- Rear half of a hand-tightened joint in a drone's tail boom, with an electrical connector inside.
- Datum: the mouth of the front half. That half has a cone, 25 across at the mouth and 20.5 at 8 deep, then a 20.5 bore to 29.7 deep.
- A ring nut, M30 × 1, slides on from behind and must pull this part home. Its lip is 3 thick with a 27.4 bore.
- The boom, a 22 mm tube, starts 5.8 behind the mouth. It has 2.6 mm holes underneath, 14.5 and 30.5 from its end.
- Connector insert: 17.8 across, shoulder 7.2 deep in the mouth, contacts facing forward. Its 13.9 tail has a 3 mm key reaching 8.4 from the axis. The mating insert, also 17.8 across, ends 18.7 deep.
- Bending: 24 N m. Joined and parted outdoors for every trip.
- Yearly need: 200.

The joint must be free of play yet come apart by hand. I turn the plug from 7075-T6, with pilot and cone cut in one chucking, and anodise it.

The cone slopes about 16° a side, so it lets go when the nut is slackened. A pilot of 20.45 runs ahead of it with 0.05 mm of play before anodising. Cone and pilot share the 24 N m over about 24 mm, so each takes about 1,000 N. The pilot's 1.2 mm wall sees about 58 MPa.

The flange is 28.6 across, so it passes the nut's thread and the lip bears on its back. Behind it the 27.2 sleeve runs through the lip. Its bore is 22.2, for a bond round the boom, and its 2.5 mm wall is tapped M2.5 for two pin screws.

An 18 mm bore takes both connector inserts. A web with a broached keyway seats and clocks this half's own.

The model, in FreeCAD:

```python
"""Coupler plug. Bonded and pinned on the rear boom; the nut draws its cone home, and cone and pilot take the boom's bending between them."""

import FreeCAD as App
import Part
from FreeCAD import Vector

SEAM = 0.3
REAR_BOOM_D = 22
STUB_BOOM = (106, 308)
REAR_BOOM = (346, 862)
COUPLER_Y = 284.2
SOCKET_L = 56
COUPLER_BORE = 18
CONE_D = 25
CONE_SMALL = 20.5
CONE_L = 8
PILOT_PLAY = 0.05
WEB_T, WEB_BORE, KEY_WIDE, KEY_TO, INSERT_L, INSERT_GAP = 2.5, 14, 3, 8.5, 11, 0.5  # each connector insert seats on a web with a keyway; their faces stay apart
FLANGE_D = 28.6
FLANGE_T = 3
SLEEVE_D = 27.2
SLEEVE_L = 44
SLEEVE_PINS = ((20, -1), (36, -1))


def block(x0, x1, y0, y1, z0, z1):
    return Part.makeBox(x1 - x0, y1 - y0, z1 - z0, Vector(x0, y0, z0))


def rod(start, end, d):
    run = Vector(*end) - Vector(*start)
    return Part.makeCylinder(d / 2, run.Length, Vector(*start), run)


def turned(profile):
    """A piece of revolution about z, from its corners (radius, z)."""
    points = [Vector(r, 0, z) for r, z in profile]
    face = Part.Face(Part.makePolygon(points + points[:1]))
    return face.revolve(Vector(0, 0, 0), Vector(0, 0, 1), 360)


def cross_hole(z, side, d):
    """Through one wall of a piece that lies along a boom: its -y is up."""
    return rod((0, 0, z), (0, -side * 20, z), d)


def web_faces():
    """The seats of the two connector inserts, each in its own coupler half."""
    in_socket = STUB_BOOM[1] - COUPLER_Y + WEB_T
    return in_socket, in_socket + 2 * INSERT_L + INSERT_GAP - SOCKET_L - SEAM


def keyway(z0, z1):
    return block(0, KEY_TO, -KEY_WIDE / 2, KEY_WIDE / 2, z0, z1)


def coupler_plug_outline():
    """Outside and inside, each from the pilot's tip; z = 0 is the flange's front face, 0.3 behind the front half's mouth, and z runs aft."""
    flare, pilot = (CONE_D - CONE_SMALL) / 2 / CONE_L, (CONE_SMALL - PILOT_PLAY) / 2
    cone = CONE_D / 2 + flare * SEAM - 0.01
    tip, tube, seat_z = web_faces()[0] + 0.5 - SOCKET_L - SEAM, REAR_BOOM_D / 2 + 0.1, REAR_BOOM[0] - COUPLER_Y - SOCKET_L - SEAM
    outside = [(pilot - 0.5, tip), (pilot, tip + 1.5), (pilot, (pilot - cone) / flare), (cone, 0), (FLANGE_D / 2, 0), (FLANGE_D / 2, FLANGE_T), (SLEEVE_D / 2, FLANGE_T),
               (SLEEVE_D / 2, SLEEVE_L - 3), (SLEEVE_D / 2 - 1.2, SLEEVE_L)]
    inside = [(COUPLER_BORE / 2 + 0.3, tip), (COUPLER_BORE / 2, tip + 0.6), (COUPLER_BORE / 2, web_faces()[1]), (WEB_BORE / 2, web_faces()[1]), (WEB_BORE / 2, seat_z),
              (tube, seat_z), (tube, SLEEVE_L - 0.4), (tube + 0.4, SLEEVE_L)]
    return outside, inside


outside, inside = coupler_plug_outline()
plug = turned(outside + inside[::-1])
plug = plug.cut(keyway(-SOCKET_L, SLEEVE_L))
plug = plug.cut([cross_hole(z, side, 2.5) for z, side in SLEEVE_PINS])  # M2.5

result = plug
Part.show(result)
```
